Pipes, a drain hose and wires run down the back of a refrigerator and need covering, in two lengths that meet end to end. Each cabinet takes two, so 6,000 a year. x from the middle of the run, z from the meeting line (up or down alike), y out from the cabinet's back.

- An insulated pipe 31 mm across lies at x = 35 and a 14 mm hose at x = -35, both centred at y = 17.2. Wires run between them. On the other length the sides are swapped.
- The highest wall port is at z = 765. At the low end, an opening 110 mm wide reaches z = 787.
- The back has M4 threads at x = ±70, z = 30 and 690. At the low end it stops at z = 732.
- The kitchen wall may be 140 mm from the back, and warm air rises between them.
- Removed for repairs; knocked when the cabinet is rolled.

Two lengths with mirrored contents can still be one piece if it is symmetrical about its middle, and this one is. It is a hat section in 0.8 mm galvanised DX51D, laser-cut and folded, which resists knocks and needs no mould.

Inside it is 118 mm wide and 32.2 mm deep. The insulated pipe reaches y = 32.7, so the cover presses on it slightly and keeps it from rattling. Standing only 33 mm out, it leaves most of the 140 mm gap to the rising air.

It is 800 mm long, past both the highest port and the low opening. The far end is folded shut and the meeting end is open.

Flanges 20 mm wide lie on the cabinet's back, with four 4.5 mm holes. The outer pair is at z = 690, where both the upper and the lower length have the back behind them.

The model, in FreeCAD:

```python
"""Pipe cover."""

import FreeCAD as App
import Part
from FreeCAD import Vector

T = 0.8
CLEAR = 4.5
PIPE_COVER_SIZE = (118, 33, 800)
PIPE_COVER_HOLES = [(x, z) for x in (-70, 70) for z in (30, 690)]
LAP = 20

width, deep, length = PIPE_COVER_SIZE
x = width / 2


def profile(points, bends):
    """Closed face through points; bends maps the start of each arc to its centre."""
    edges = []
    for i, start in enumerate(points):
        end = points[(i + 1) % len(points)]
        if i in bends:
            centre = bends[i]
            radius = (start - centre).Length
            middle = centre + (start + end - centre * 2).normalize() * radius
            edges.append(Part.Arc(start, middle, end).toShape())
        else:
            edges.append(Part.LineSegment(start, end).toShape())
    return Part.Face(Part.Wire(edges))


# Channel with a flange along each side; bends have an inside radius of T
front_bend = Vector(x - T, deep - 2 * T, 0.5)
flange_bend = Vector(x + 2 * T, 2 * T, 0.5)
half = profile(
    [
        Vector(0, deep, 0.5),
        Vector(x - T, deep, 0.5),
        Vector(x + T, deep - 2 * T, 0.5),
        Vector(x + T, 2 * T, 0.5),
        Vector(x + 2 * T, T, 0.5),
        Vector(x + LAP, T, 0.5),
        Vector(x + LAP, 0, 0.5),
        Vector(x + 2 * T, 0, 0.5),
        Vector(x, 2 * T, 0.5),
        Vector(x, deep - 2 * T, 0.5),
        Vector(x - T, deep - T, 0.5),
        Vector(0, deep - T, 0.5),
    ],
    {1: front_bend, 3: flange_bend, 7: flange_bend, 9: front_bend},
).extrude(Vector(0, 0, length - 3 - 0.5))
channel = half.fuse(half.mirror(Vector(0, 0, 0), Vector(1, 0, 0)))

# Front sheet folded over to close the top end
side = -(width - 6) / 2
top_bend = Vector(side, deep - 2 * T, length - 2 * T)
end = profile(
    [
        Vector(side, deep, 0.5),
        Vector(side, deep, length - 2 * T),
        Vector(side, deep - 2 * T, length),
        Vector(side, 1, length),
        Vector(side, 1, length - T),
        Vector(side, deep - 2 * T, length - T),
        Vector(side, deep - T, length - 2 * T),
        Vector(side, deep - T, 0.5),
    ],
    {1: top_bend, 5: top_bend},
).extrude(Vector(width - 6, 0, 0))

# Screw holes in the flanges
holes = [
    Part.makeCylinder(CLEAR / 2, T, Vector(hx, 0, hz), Vector(0, 1, 0))
    for hx, hz in PIPE_COVER_HOLES
]

result = channel.fuse(end).cut(holes).removeSplitter()
Part.show(result)
```
